The free end of a 12 mm lead screw, 288 mm from its bearings, turns at up to 720 rpm inside a sliding aluminium tube of 16 mm bore, and needs something to keep it central in that bore. The screw ends in a spigot 7 mm across and 3 mm long, with an M4 thread in its end for a screw and a 15 mm washer. If a limit switch fails, the screw's nut runs against this piece with 540 N, on a ring face from 12.8 to 15.6 mm across; 5,000 a year, in grease.

The piece rubs on aluminium whenever the screw turns, so it is a plain acetal ring, moulded with its gate on a flat face where nothing rubs.

An outside of 15.7 mm leaves 0.15 mm all round in the tube. That is free enough to slide, and close enough to stop the screw's end from whipping. The bore is 7.15 mm, for the 7 mm spigot, and the ring is as long as the spigot, 3 mm.

It is also the outer stop. The nut's face covers π/4 × (15.6² − 12.8²) = 62 mm², so 540 N press it with 9 MPa, which acetal bears. The 15 mm washer backs nearly the whole ring, so the blow does not bend it. The edge on the washer's side is bevelled by 0.8 mm, to lead it into the tube.

CAD program (build123d, mm):

```python
"""Tip guide."""

from build123d import *

BEVEL = 0.8
TIP_L = 3
GUIDE_D = 15.7
GUIDE_BORE = 7.15


def turned(*corners, mode=Mode.ADD):
    """The outline of (diameter, z) corners, revolved about Z."""
    with BuildSketch(Plane.XZ) as section:
        Polygon(*[(d / 2, z) for d, z in corners], align=None)
    revolve(section.sketch, axis=Axis.Z, mode=mode)


with BuildPart() as guide:
    turned((GUIDE_BORE, 0), (GUIDE_D, 0), (GUIDE_D, BEVEL - TIP_L), (GUIDE_D - 2 * BEVEL, -TIP_L), (GUIDE_BORE, -TIP_L))

result = guide.part
```
